This blade spreads each layer of metal powder over a printer's bed.

- Datum: the bed's surface, and the middle of its width. The bed is 424 mm wide; the blade must overlap it by at least 15 mm at each end.
- The end plates of its holder are 470 mm apart.
- It is clamped between two flat faces, from 8 mm above the bed upward. The holder's ceiling is at 24 mm.
- Six M4 screws cross it 17 mm above the bed, at ±42, ±126 and ±210 mm.
- Its edge runs about 0.05 mm above the bed. Before the clamp is tightened, it must be free to move 1 mm up or down.
- The bed may be at 175 °C, in argon.
- Melted edges sometimes stand proud; the blade must pass them without damage to the part.
- It is a wearing part, changed by the operator. 40 a year for new machines.

A hard blade would catch on a raised edge and could tear the part off, so this one is silicone rubber. It bends over the obstacle, springs back, and stands the heat of a 175 °C bed.

It is a plain strip, 460 mm long and 4 mm thick. The length overlaps the bed by 18 mm at each end and leaves 5 mm to each end plate. About 8 mm hang free below the clamp: short enough to wipe a straight line, long enough to give way.

For setting, the six holes are 6 mm wide around 4 mm screws, which allows 1 mm either way. The top edge ends at 23 mm, so there is also 1 mm below the ceiling. The operator lowers the blade onto feeler strips and then tightens the clamp.

Strips of 0.05 mm are right only for a cold bed. Silicone grows by about 0.03% per degree and, as the clamp holds its length, by half as much again in height: 8 × 0.0003 × 1.5 = 0.0036 mm per degree. A blade 14 °C warmer than when it was set already touches the bed. For a heated bed the strips must be thicker by this growth: 0.56 mm if the blade went from 20 °C to the bed's full 175 °C. The 15 mm in the clamp swell as well, by 0.09% per degree in volume, and can escape only up and down. If half goes down, the edge sinks by up to 15 × 0.0009 / 2 = 0.0068 mm more per degree, or 1.05 mm; 1.6 mm in all is beyond the 1 mm of travel. How warm the blade really gets must be measured on the machine, and how far the edge of a clamped blade sinks at that heat, in an oven, before the strips are chosen. If it sinks by more than the travel allows, the lower edge must be cut back by the excess.

Cut from sheet, it needs no mould, and a worn one is quickly replaced.

The part in build123d (millimetres):

```python
"""Recoater blade."""

from dataclasses import dataclass, replace
from build123d import *

X = Vector(1, 0, 0)
Y = Vector(0, 1, 0)
SEAM_L = -720
SEAM_R = 570
BED_X, BED_Y, BED_Z = (SEAM_L + SEAM_R) / 2, 560, 1750
PARK_Y = 420
SPREAD_HALF = 235
CAP = "ISO4762"
BED = Pos(BED_X, BED_Y, BED_Z)
CUT = Mode.SUBTRACT


def about(middle, size):
    return middle - size / 2, middle + size / 2


def facing(point, up, along=None):
    """The place at point whose z runs along up."""
    return Plane(origin=point, x_dir=along or (Y if abs(up.X) > 0.5 else X), z_dir=up).location


def block(x, y, z, mode=Mode.ADD):
    with Locations((min(x), min(y), min(z))):
        Box(max(x) - min(x), max(y) - min(y), max(z) - min(z), align=Align.MIN, mode=mode)


@dataclass
class Screws:
    """Like screws: each place lies under a head, z toward the head; grip is what it clamps, sunk its counterbore."""

    standard: str
    d: int
    length: int
    grip: float
    places: list
    sunk: float = 0

    def only(self, *numbers):
        return replace(self, places=[self.places[k] for k in numbers])


def spots(datums, up, points):
    return [datum * facing(point, up) for datum in datums for point in points]


def screw_holes(screws, copies, d, span):
    """Holes along each screw that passes the piece in hand, wherever its copies stand."""
    room, holes = Compound(solids()).bounding_box(optimal=False), {}
    for place in (copy.inverse() * screw for copy in copies for screw in screws.places):
        hole = place * Pos(0, 0, sum(span) / 2)
        ends = [(place * Pos(0, 0, z)).position for z in span]
        if all(max(a, b) > lo + 0.01 and min(a, b) < hi - 0.01 for a, b, lo, hi in zip(*ends, room.min, room.max)):
            holes[tuple(round(c, 2) for c in hole.position)] = hole
    with Locations(*holes.values()):
        Cylinder(d / 2, span[1] - span[0], mode=CUT)


CARRIAGE = BED * Pos(0, PARK_Y, 0)
BLADE_T = 4
BLADE_Z = (0.05, 24)
BLADE_SETTING = 1
BLADE_SCREWS = Screws(CAP, 4, 16, 10, spots([CARRIAGE], -Y, [((k - 2.5) * 84, -8, 17) for k in range(6)]))


def numbers(vector):
    return [round(c, 3) + 0.0 for c in vector]


with BuildPart() as blade:  # its wide holes let it be set down on feeler strips before the bar is drawn tight
    block(about(0, 2 * SPREAD_HALF - 10), about(0, BLADE_T), (BLADE_Z[0], BLADE_Z[1] - BLADE_SETTING))
    screw_holes(BLADE_SCREWS, [CARRIAGE], BLADE_SCREWS.d + 2 * BLADE_SETTING, (-BLADE_SCREWS.grip, 0))

result = blade.part
```
